This housing holds the shoulder brake of a medical arm and stands on the swivel below. Quantity: 150 a year.

Datum: shoulder axis z, with z = 0 at the outer face of the brake's retaining ring; y is up.
- Ring: 43 mm, its back at z = 4.8, with a 31.56 mm pilot, six M2.5 screws at 0, 50, 130, 180, 230 and 310° and two 2.5 mm pins at 25 and 205°, all on 18.4 mm radius and counted from x toward y.
- Lever plate: 31.5 mm, seated at z = 16.2.
- Piston: 29 mm, needing room to z = 29.8. Its gap at z = 17.1 must be gauged from outside.
- Spindle: ends at z = 35.5, in an 11 mm bush from z = 29.8 to 34.
- Swivel housing: axis at z = 46.5, top face at y = -7.5, 31 mm across, with four M2.5 screws at ±7.2 mm. Its flange has a slot 15.05 mm wide, from y = -36.3 to -31.5, beyond z = 63.6. The swivel's 8 mm spindle stands out of the top face to y = -6, and an O-ring lies round that face's edge.
- Cover on the back: 25 mm, centred at y = -7, with two M2 screws at x = ±9 mm.

Gas at 0.85 MPa arrives through the spindle and must reach the swivel housing on its axis. The joints carry 8.4 N m at the shoulder and 6.8 N m at the swivel.

Everything on the shoulder axis is round, so the body is a 42 mm drum, bored from the ring's end in steps of 31.6, 29 and 11 mm. At the mouth the wall is 5.2 mm, which leaves 1.35 mm on each side of the M2.5 threads below the lead-in.

Four small screws should not carry the swivel's torque by friction alone. A leg, 15 mm wide and 5 mm thick, reaches down into the flange's slot and keys the two housings.

Gas needs no tube: a 2.5 mm drilling comes up from the swivel and meets a 3 mm drilling on the drum's axis, which opens into the spindle's room. The axial one is drilled from the back, where a recess takes an O-ring under a cover. A 2.5 mm hole underneath serves the gauge.

The leg makes it a milled piece. I use 6061-T6, as stresses are low and weight counts, and paint it with the bores and the leg's end masked: the leg has only 0.05 mm of play in its slot, and paint on both flanks would take that up.

CAD program (CadQuery, mm):

```python
"""Shoulder housing."""

from math import cos, radians, sin, tan
import cadquery as cq

GRIP = 0.02  # a bought pin's seat is reamed so much under the pin
LEAD = 0.5  # lead-in chamfer
EDGE = 0.3  # small chamfer
POINT = 0.5 / tan(radians(59))  # height of a 118 degree drill point, in diameters
PITCH = {2: 0.4, 2.5: 0.45, 3: 0.5, 4: 0.7, 5: 0.8, 6: 1, 8: 1.25}  # ISO 261 coarse threads
GLAND = {1: (0.8, 1.3), 1.5: (1.25, 2)}  # O-ring cord: depth and width of its groove
DOWEL_D = 2.5
DOWEL_IN = 3.5
GAS_D = 2.5
FACE_SEAL_D = 5
GAUGE_D, GAUGE_Z = 2.5, 8.1  # a wire gauge reads the stroke from outside, with the lock built and shut: shim it to 1.6 or 0.1 more, and again when it has grown to 2
PLATE_BACK = 7.2
SPRING_SEAT = 8.8
PACK_BORE = 31.6
STACK_FITTED, STACK_COUNT = 0.79, 10  # 210 N locked, 240 N at full stroke
PACK, PISTON_D, CROWN, RESERVE = 9, 29, 3, 1.1  # 420 N at 0.69 MPa
SHOULDER_RISE = 41.5
RING_RIM = 5.2
RING_SCREW_R, RING_SCREW_ANGLES, RING_DOWEL_ANGLES = 18.4, (0, 50, 130, 180, 230, 310), (25, 205)
LOCK_L = 34
SPINDLE_ROOM = 36.5
BUSH_D = 11
SWIVEL_D = 34
SWIVEL_PILOT = 31
TURRET_SCREW_AT = 7.2
DRUM_DRILL = 3
DRUM_D, DRUM_BACK, DRUM_FRONT = 42, 46.5, 23  # from the swivel's axis
LEG_W, LEG_DROP, LEG_INSET, LEG_GAP = 15, 36.2, 0.8, 0.2
DISC_COVER_DROP = 7
DISC_SCREW_AT = 9


def facing(at, out):
    """The place of a hole whose mouth is at `at` and looks toward `out`."""
    return cq.Location(cq.Plane(origin=at, normal=out))


def polar(r, angle, z=0):
    return (r * cos(radians(angle)), r * sin(radians(angle)), z)


def turned(*corners):
    """Revolves a profile about z. A corner is (diameter, z)."""
    return (
        cq.Workplane("XZ")
        .polyline([(d / 2, z) for d, z in corners])
        .close()
        .revolve(360, (0, 0, 0), (0, 1, 0))
    )


def placed(tool, places):
    return cq.Workplane("XY").newObject([tool.val().moved(place) for place in places])


def drilled(places, d, depth, point=True, lead=0):
    """Holes that end in the drill's point, or flat (through holes too), with a lead-in at their mouth."""
    mouth = [(d + 2 * lead, 2), (d + 2 * lead, 0), (d, -lead)] if lead else [(d, 2)]
    return placed(turned((0, 2), *mouth, (d, -depth), (0, -depth - point * POINT * d)), places)


def tapped(places, m, depth):
    """Blind threads; the core hole runs two pitches further."""
    core = round((m - PITCH[m]) * 20) / 20
    end = -depth - 2 * PITCH[m]
    return placed(
        turned((0, 2), (m, 2), (m, -depth), (core, -depth), (core, end), (0, end - POINT * core)),
        places,
    )


def ring_places(angles, z, out):
    return [facing(polar(RING_SCREW_R, angle, z), (0, 0, out)) for angle in angles]


CYLINDER_FLOOR = PACK + SPRING_SEAT + STACK_COUNT * STACK_FITTED + CROWN + RESERVE
DRUM_END, LEG_BACK = DRUM_BACK + DRUM_FRONT, DRUM_BACK + SWIVEL_D / 2 + LEG_GAP
DISC_SCREWS = [(side * DISC_SCREW_AT, -DISC_COVER_DROP, DRUM_END) for side in (1, -1)]

seat = LOCK_L - SHOULDER_RISE

drum = (
    cq.Workplane("XY", origin=(0, 0, RING_RIM))
    .circle(DRUM_D / 2)
    .extrude(DRUM_END - RING_RIM)
    .faces(">Z")
    .edges()
    .chamfer(LEG_INSET)
)

leg_t = DRUM_END - LEG_INSET - LEG_BACK
leg_plane = cq.Workplane("XY", origin=(0, 0, LEG_BACK))
leg = (
    leg_plane.circle(DRUM_D / 2)
    .extrude(leg_t)
    .union(leg_plane.center(0, -LEG_DROP / 2).rect(LEG_W, LEG_DROP).extrude(leg_t))
    .edges("|Z")
    .filter(lambda e: -LEG_DROP + 1 < e.Center().y < -1)
    .fillet(2.2)
)
housing = drum.union(leg)

# The bores of the rotary lock: a step bears the lever plate, and the piston's bore
# is relieved until past the gauge hole, to spare the O-ring.
step, relief = PACK + PLATE_BACK, PACK + GAUGE_Z + GAUGE_D / 2 + 0.15
housing = housing.cut(
    turned(
        (0, RING_RIM),
        (PACK_BORE + 2 * LEAD, RING_RIM),
        (PACK_BORE, RING_RIM + LEAD),
        (PACK_BORE, step),
        (PISTON_D + 0.7, step),
        (PISTON_D + 0.7, relief),
        (PISTON_D, relief + 0.8),
        (PISTON_D, CYLINDER_FLOOR),
        (0, CYLINDER_FLOOR),
    )
)
bush = [facing((0, 0, CYLINDER_FLOOR), (0, 0, -1))]
housing = housing.cut(drilled(bush, BUSH_D, SPINDLE_ROOM - CYLINDER_FLOOR, point=False, lead=EDGE))

# It looks into the gap between lever plate and piston, and vents the springs' room.
gauge = [facing((0, -DRUM_D / 2, PACK + GAUGE_Z), (0, -1, 0))]
housing = housing.cut(drilled(gauge, GAUGE_D, DRUM_D / 2 - PISTON_D / 2, point=False))

housing = housing.cut(tapped(ring_places(RING_SCREW_ANGLES, RING_RIM, -1), 2.5, 5))
housing = housing.cut(drilled(ring_places(RING_DOWEL_ANGLES, RING_RIM, -1), DOWEL_D - GRIP, DOWEL_IN + 0.6))

# the swivel's spindle ends here, and takes its gas
swivel = [facing((0, seat, DRUM_BACK), (0, -1, 0))]
housing = (
    housing.cut(cq.Workplane("XZ", origin=(0, seat, DRUM_BACK)).circle(SWIVEL_PILOT / 2).extrude(DRUM_D))
    .cut(drilled(swivel, BUSH_D + 1, SPINDLE_ROOM - LOCK_L, point=False))
    .cut(drilled(swivel, GAS_D, -seat, point=False))
)
turret_screws = [
    facing((x * TURRET_SCREW_AT, seat, DRUM_BACK + z * TURRET_SCREW_AT), (0, -1, 0))
    for x in (1, -1)
    for z in (1, -1)
]
housing = housing.cut(tapped(turret_screws, 2.5, 7.3))

front = [facing((0, 0, DRUM_END), (0, 0, 1))]
housing = (
    housing.cut(drilled(front, DRUM_DRILL, DRUM_END - LOCK_L, point=False))
    .cut(drilled(front, FACE_SEAL_D, GLAND[1][0], point=False))
    .cut(tapped([facing(at, (0, 0, 1)) for at in DISC_SCREWS], 2, 4.3))
)

result = housing
```
